In the floor of a restaurant robot, a 125 kHz tag reader looks down at cards beside the track. It needs a holder over its window in the steel chassis. Positions are from the window's centre.
- Window: 66 mm fore and aft by 86 mm across, in 2.5 mm steel. Two M4 threads in the chassis, 104 mm apart across the robot.
- Reader: 56 x 76 x 12 mm, 70 g. It hangs through the window with its top level with the chassis's upper face. Two M4 threads in its top, 60 mm apart across the robot; between them a cable gland 10 mm across and 10 mm high.
- Two posts stand ahead of the window, their faces 50 mm from its centre.
- The reader's antenna must not be screened.
- 300 a year.

Metal close over the antenna would damp its field, so the holder is plastic: a flat 3 mm ABS plate, cut on a router. A laser would melt its edges, and burnt ABS gives off toxic fumes, hydrogen cyanide among them. The steel window is already 5 mm larger than the reader all round, and I don't want to close it again with more steel.

The plate lies on the chassis, and the reader is screwed up against its underside, which puts the reader's top level with the steel as asked. It measures 82 x 122 mm. That laps the window by 8 mm fore and aft and by 18 mm at the sides, where the chassis screws are. Its front edge, 41 mm from the centre, stays 9 mm off the posts.

All four screws are M4 in 4.5 mm holes, on one line across the robot at 60 and 104 mm. A 12 mm hole in the middle passes the gland. For 70 g, nothing needs ribs or bends.

CAD program (build123d, mm):

```python
"""Reader plate."""

from build123d import *

CLEAR = {3: 3.4, 4: 4.5, 5: 5.5, 6: 6.6, 8: 9}  # clearance holes, ISO 273
READER = (56, 76, 12)
READER_SCREWS = 60
READER_PLATE_T = 3
READER_PLATE_SCREWS = 104
CUT = Mode.SUBTRACT

with BuildPart() as plate:
    with BuildSketch():
        RectangleRounded(READER[0] + 26, READER_PLATE_SCREWS + 18, 6)
        Circle(6, mode=CUT)
        for apart in (READER_SCREWS, READER_PLATE_SCREWS):
            with GridLocations(0, apart, 1, 2):
                Circle(CLEAR[4] / 2, mode=CUT)
    extrude(amount=READER_PLATE_T)

result = plate.part
```
